- Magnetic core of the choke in a solar inverter's boost stage, one for each pair of strings.
- Electrical duty: 30 A of direct current with ripple at 24 kHz. Inductance about 900 µH without load and at least 430 µH at 30 A.
- The winding has 56 turns of two enamelled 2 mm wires side by side, laid straight onto the core.
- The wound choke may be at most 72 mm across and 50 mm high. Its bore must stay at least 15 mm open for a locating spigot.
- It is potted in silicone inside a metal box and cooled through it.
- 240,000 a year, twelve per inverter.

Direct current is the difficulty: the core must still work with 30 A pushing it one way. Ferrite saturates near 0.4 T, so a ring of this section could hold 56 × 540 mm² × 0.4 T = 12.1 mWb. The duty needs at least 430 µH × 30 A = 12.9 mWb. Iron-silicon powder carries far more flux, and the insulation between its grains acts as a spread-out air gap.

I take a permeability of 60 and a ring of 62 mm outside, 32 mm bore and 36 mm height. Its section is 15 × 36 = 540 mm² and its magnetic path 142 mm, which gives about 900 µH with 56 turns. The value at 30 A is to be tested.

The 112 wires fill three to four layers in the bore, at most 8.4 mm deep with their enamel, so 15 mm stays open.

The ring is pressed along its axis and annealed. Edges of 1.5 mm radius and an epoxy coat protect the wire's enamel.

CAD program (build123d, mm):

```python
"""Boost core."""

from build123d import *

def grid(columns, rows):
    return [(a, b) for b in rows for a in columns]


def both(*values):
    """Each value on both sides of zero."""
    return sorted({side * v for v in values for side in (-1, 1)})


def row(count, pitch, middle=0):
    return [middle + (k - (count - 1) / 2) * pitch for k in range(count)]


STAGE_X = -90
HALF_PITCH = 280
HALF_XS = row(2, HALF_PITCH, STAGE_X)
CHOKE = {
    "boost": dict(core=(62, 32, 36), winding=(72, 15, 50), room=(234, 157, 38, 59), at=grid(HALF_XS, [667]), coils=grid(row(3, 77), row(2, 77)),
                  screw_columns=both(0, 72), screw_rows=both(32), fins=row(16, 12), fin=(3.2, 22), window=(214, 137, 30), leads=grid(both(12), [-18])),
    "output": dict(core=(102, 57, 60), winding=(120, 27, 82), room=(128, 381, 62, 91), at=[(292, 520)], coils=grid([0], row(3, 126)),
                   screw_columns=[0], screw_rows=both(0, 120), fins=row(9, 12), fin=(5, 44), window=(92, 345, 44), leads=grid(both(26), [25])),
}


def outline(corners):
    """A polygon; a corner's third value is its radius."""
    with BuildSketch() as sketch:
        Polygon(*[c[:2] for c in corners], align=None)
        for a, b, radius in [c for c in corners if len(c) > 2 and c[2]]:
            fillet(sketch.vertices().sort_by_distance((a, b, 0))[0], radius)
    return sketch.sketch


def turned(profile, mode=Mode.ADD, angle=360):
    """Revolves a profile of (r, z) about z."""
    revolve(Plane.XZ * outline(profile), Axis.Z, angle, mode=mode)


def ring_section(size, radius):
    outside, bore, height = size
    return [(bore / 2, -height / 2, radius), (outside / 2, -height / 2, radius), (outside / 2, height / 2, radius), (bore / 2, height / 2, radius)]


size = CHOKE["boost"]["core"]

with BuildPart() as part:
    turned(ring_section(size, 1.5))

result = part.part
```
